- Joins the barrel of a high-vacuum pump to its smaller inlet flange, and holds down the stator stack inside. All parts share one upright axis; heights start at the barrel's top end, z = 0.
- Barrel: 304 stainless, 190 mm inside, 195 mm outside.
- Inlet flange: 304 stainless, underside at z = 39, with a register 162 mm across and 2 mm deep. Its throat is 150 mm. Clamping claws hook under it from outside, in a groove from 165 to 175 mm across.
- Stator stack: 189.6 mm across, top face at z = 2. On it lies a rubber ring, 184 mm inside with a 2.5 mm cord, to be pressed to 2 mm. A lip inside the ring, 182 to 184 mm across, rises to z = 3.5.
- Rotor: 180.6 mm across, blade tops at z = 7, 24,000 rpm.
- Vacuum of 5e-8 mbar inside, atmosphere outside, bakes at 100 °C. Both end joints are permanent and leak tight.
- 300 a year.

The claws set the shape. They need the space outside 165 mm, yet the rotor below is 180.6 mm across. So the part is a 164 mm neck on a wide shoulder, with 24 mm of straight neck under the flange for the claws.

The neck's bore is 159 mm, wider than the 150 mm throat, so it doesn't choke the gas. A 3 mm chamfer opens it further towards the blade tips.

Under the shoulder of the finished casing, a ledge at z = 4 presses the rubber ring to 2 mm. Above it the bore is 183 mm and the ceiling stands at z = 8.5. That clears the blades by 1.2 mm at the tips and 1.5 mm on top.

I turn it from 304, like its neighbours, and weld it to both. Once turned, the foot matches the barrel's 2.5 mm wall. A 2 mm lip centres the flange with 0.03 mm of play a side. Welds pull, so the inside is finish turned afterwards. A neck made at its finished sizes would leave no metal to turn off, and nothing would centre its foot on the barrel. So the program draws the blank: it has 0.5 mm more metal on the ledge, the ceiling and the 183 mm bore, and a foot bored to 187 mm, with a lip 189.94 mm across that reaches 2 mm down into the barrel. The last turning takes all this away, and leaves the ledge, bore, ceiling and chamfer at the sizes given above.

The neck's wall is also 2.5 mm. Its hoop stress from the atmosphere is only 0.1 x 82 / 2.5 = 3.3 MPa.

The part in CadQuery (millimetres):

```python
"""Casing neck: the blank, before the welded casing is turned inside."""

import cadquery as cq

FIT = 0.03
EDGE = 0.5
BARREL_R = 97.5
BARREL_IN = 95
LEDGE, CEILING, SHOULDER_H, NECK_FOOT, NECK_H, NECK_R = 4, 8.5, 10, 14, 39, 82
NECK_IN = 79.5
NECK_LIP_R = 81
NECK_LIP = 2
MOUTH = 3
SPACER_IN = 91
STOCK = 0.5  # left on the ledge, the ceiling and the bore between them
FOOT_IN, FOOT_LIP = 93.5, 2  # the lip centres the foot in the barrel; both are turned out to BARREL_IN

neck = (
    cq.Workplane("XZ")
    .polyline([
        (FOOT_IN, -FOOT_LIP), (BARREL_IN - FIT - EDGE, -FOOT_LIP), (BARREL_IN - FIT, EDGE - FOOT_LIP),
        (BARREL_IN - FIT, 0), (BARREL_R, 0), (BARREL_R, SHOULDER_H), (NECK_R, NECK_FOOT),
        (NECK_R, NECK_H), (NECK_LIP_R - FIT, NECK_H),
        (NECK_LIP_R - FIT, NECK_H + NECK_LIP - EDGE), (NECK_LIP_R - FIT - EDGE, NECK_H + NECK_LIP),
        (NECK_IN, NECK_H + NECK_LIP),
        (NECK_IN, CEILING + MOUTH), (NECK_IN + MOUTH + STOCK, CEILING - STOCK),
        (SPACER_IN + EDGE - STOCK, CEILING - STOCK), (SPACER_IN + EDGE - STOCK, LEDGE - STOCK),
        (FOOT_IN, LEDGE - STOCK),
    ])
    .close()
    .revolve(360, (0, 0), (0, 1))
    .edges("%CIRCLE")
    .filter(lambda e: round(e.Center().z, 3) in (SHOULDER_H, NECK_FOOT))
    .fillet(1)
)

result = neck
```
